Two of these stand on edge behind a small robot's chest and face, and keep the head from bending back. Datum: y back from the chest's front, z up from the base's top, in mm.

- Chest and face backs: y 3.
- Base slot: 18.3 × 3.3, centred at y 22.
- A servo's inner end, 12.2 × 22.8 high, passes through, centred at y 9.1, z 42.6.
- Cross plates 3 thick, at (y, z) with tab height: (14.1, 14.9) 8; (9.5, 72.9) 5; from the front (4.5, 62.9) 8 and (4.5, 82.9) 4.
- The range finder's board starts at z 88.9.
- A battery 22 high lies on the base behind and must stop at y 39.
- The servo's flat lead needs a tie point near z 63.
- Load: 30 N backward on the face at z 98.9, shared by the pair.
- 100 a year.

The push bends the rib in its own plane, where even a thin plate is stiff. I cut it from 3 mm plywood by laser, with the face grain upright.

It is 88.4 mm high, just under the range finder's board, and 22 mm deep through the middle of its height. Above z 70.9 it tapers, as the moment falls.

The servo's window, 12.7 × 23.3, breaks through the front edge and leaves 9.55 mm behind. That is the weak section. Half the push, 15 N, acts 68 mm above its lower end: 1,020/(3 × 9.55²/6) = 22 MPa with no help from the chest, against about 40 MPa for good plywood. A shallower rib would soon use that up.

Below, a heel runs back to y 39 and is 18.9 mm high, so it stops the battery and lengthens the foot. The cross plates get slots and front notches with 0.3 mm play. A tongue on the rear edge, with a wider head, keeps the lead's tie from slipping off.

The part in CadQuery (millimetres):

```python
"""Rib. Backbone from base to just below the eyes. Its window takes a shoulder servo's inner end, and its heel stops the power bank.
Drawn lying flat: x runs back from the chest's front, and y runs up from the base's top"""

import cadquery as cq

T = 3  # plywood
PLAY = 0.3  # of a tab in its slot or notch
CORNER_R, TAB_LEAD = 1, 0.5
TONGUE_W, TONGUE_NECK, TONGUE_HEAD = 8, 4, (3, 10)  # a plate's tongue that leads are tied to
SERVO_L, SERVO_W = 22.8, 12.2
SERVO_NEAR = 6.1  # axis to the nearer end
SERVO_MID = SERVO_NEAR - SERVO_L / 2
WINDOW_L, WINDOW_W = SERVO_L + 0.5, SERVO_W + 0.5  # the case's cut-out
TYRE_D = 60
AXLE_Z = TYRE_D / 2
SHOULDER_Y, SHOULDER_Z = T + SERVO_W / 2, 87  # the case lies flat on the chest's back
BASE_Z = AXLE_Z + SERVO_W / 2  # it lies flat on the wheel servos' cases
BASE_TOP = BASE_Z + T
BASE_BACK = 130
RIB_BACK, RIB_HEEL, RIB_STEP, RIB_KNEE, RIB_TIP, RIB_TONGUE_Z = 25, 58, 70, 110, 8, 102
RIB_TAB_Y, RIB_TAB = 22, 18
NOSE_L = 8.5
NOSE_OUT = 0.5
EAR_TAB_Z = 122
EAR_TAB = 4
NOSE_BAR_Z = 112
NOSE_BAR_TAB = 5
PCB_T = 1.6
MATRIX_Z = 60
MATRIX_BOARD = 11
SEAT_H = 20
SEAT_WING = 8
SEAT_Y, SEAT_WING_Z = MATRIX_BOARD + PCB_T, MATRIX_Z - (SEAT_H - SEAT_WING) / 2
NECK_TOP = 127.5
NECK_TAB_Z = 102
NECK_TAB = 8
BANK_L = 91
BANK_FRONT = BASE_BACK - BANK_L


def tongue_outline():
    """It points along x from a plate's edge; its head keeps the cable tie on."""
    head_l, head_w = TONGUE_HEAD
    tip = TONGUE_NECK + head_l
    points = [
        (0, -TONGUE_W / 2),
        (TONGUE_NECK, -TONGUE_W / 2),
        (TONGUE_NECK, -head_w / 2),
        (tip, -head_w / 2),
        (tip, head_w / 2),
        (TONGUE_NECK, head_w / 2),
        (TONGUE_NECK, TONGUE_W / 2),
        (0, TONGUE_W / 2),
    ]
    return cq.Sketch().polygon(points + points[:1]).vertices(">X").fillet(CORNER_R)


step, knee, top = RIB_STEP - BASE_TOP, RIB_KNEE - BASE_TOP, NECK_TOP - BASE_TOP
bends = [(BANK_FRONT, RIB_HEEL - BASE_TOP), (RIB_BACK, step), (RIB_BACK, knee), (RIB_TIP, top)]
rib = (
    cq.Workplane("XY")
    .polyline([(T, 0), (BANK_FRONT, 0), *bends, (T, top)])
    .close()
    .extrude(T)
    .edges("|Z and (not <X) and (not <Y)")
    .fillet(1.5 * CORNER_R)
)
tab = (
    cq.Workplane("XY")
    .moveTo(RIB_TAB_Y, -T / 2)
    .rect(RIB_TAB, T)
    .extrude(T)
    .edges("|Z and <Y")
    .chamfer(TAB_LEAD)
)
window = (
    cq.Workplane("XY")
    .moveTo(SHOULDER_Y, SHOULDER_Z + SERVO_MID - BASE_TOP)
    .rect(WINDOW_W, WINDOW_L)
    .extrude(T)
)
rib = rib.union(tab).cut(window)
for y, z, tab_l in (
    (SEAT_Y, SEAT_WING_Z, SEAT_WING),
    (NOSE_L - NOSE_OUT, NOSE_BAR_Z, NOSE_BAR_TAB),
    (T, NECK_TAB_Z, NECK_TAB),
    (T, EAR_TAB_Z, EAR_TAB),
):  # slots for matrix seat and nose bar, notches for neck and ear back
    rib = rib.cut(
        cq.Workplane("XY").moveTo(y + T / 2, z - BASE_TOP).rect(T + PLAY, tab_l + PLAY).extrude(T)
    )
tongue = (
    cq.Workplane("XY", origin=(RIB_BACK, RIB_TONGUE_Z - BASE_TOP, 0))
    .placeSketch(tongue_outline())
    .extrude(T)
)

result = rib.union(tongue)
```
